The shaft guides the outer bell of a brushless drone motor. Measure z upward from the underside of the motor's base.

Two 683 ball bearings, bore 3 mm (+0/-8 µm), sit at z = 0 to 3 and 9.5 to 12.5. The shaft must slide through both by hand. Above them it is pressed into the bell's 2.97 mm hole, which starts at z = 13.3 and has a flat floor at z = 19.5; its last 0.55 mm is only 2.8 mm wide. Below the lower bearing lie a 0.5 mm shim and a DIN 6799 clip, size 2.3, 0.6 mm thick, which stop the bell from lifting off.

The propeller lifts with 2.8 N, and a spring washer adds 2 N the same way. Magnets and propeller are both on the bell, so no drive torque passes through the shaft. It turns at up to 10,300 rpm, outdoors. Make 480,000 a year.

With only 4.8 N along it and no drive torque, the shaft is settled by its fits. It must slide in the bearings and yet be tight in the bell, on one plain diameter. I set that at 2.99 mm within 2 µm either way. It is then 0 to 12 µm loose in the bearings and about 0.02 mm tight in the bell's hole.

Stainless steel 420 can be hardened against wear from the inner rings, and doesn't rust in the open motor. Blanks are cut and pointed on a header, which suits 480,000 a year. The groove is then turned, and the shaft hardened and ground without centres.

It is 21.7 mm long. A 1 mm taper on the upper end leads it into the press fit and enters the hole's narrow end, until it stops on the floor. The groove is 2.3 mm in diameter and 0.65 mm wide, and 1.1 mm of shaft remains below it.

The part in FreeCAD (millimetres):

```python
"""Motor shaft."""

import FreeCAD as App
import Part
from FreeCAD import Vector

SHAFT_D = 3
SHAFT_PLAY = 0.01  # the shaft slides in both inner rings, so that the spring washer can lift the bell and preload them
SHAFT_GROUND = SHAFT_D - SHAFT_PLAY
SHIM = 0.5
CLIP_GROOVE = 2.3
CLIP_T = 0.6
GROOVE_W = 0.65
SHAFT_TAIL, SHAFT_TOP, SHAFT_NOSE = 2.2, 19.5, 1
EDGE = 0.3


def turned(*profile):
    """Revolves a list of (radius, height) about z."""
    points = [Vector(radius, 0, height) for radius, height in profile]
    half = Part.Face(Part.makePolygon(points + points[:1]))
    return half.revolve(Vector(0, 0, 0), Vector(0, 0, 1), 360)


GROOVE_Z = -SHIM - CLIP_T  # the spring washer draws this flank of the groove against the clip

r, groove = SHAFT_GROUND / 2, CLIP_GROOVE / 2
shaft = turned((0, -SHAFT_TAIL), (r - EDGE, -SHAFT_TAIL), (r, EDGE - SHAFT_TAIL), (r, GROOVE_Z), (groove, GROOVE_Z), (groove, GROOVE_Z + GROOVE_W), (r, GROOVE_Z + GROOVE_W),
               (r, SHAFT_TOP - SHAFT_NOSE), (r - EDGE, SHAFT_TOP), (0, SHAFT_TOP))

result = shaft
Part.show(result)
```
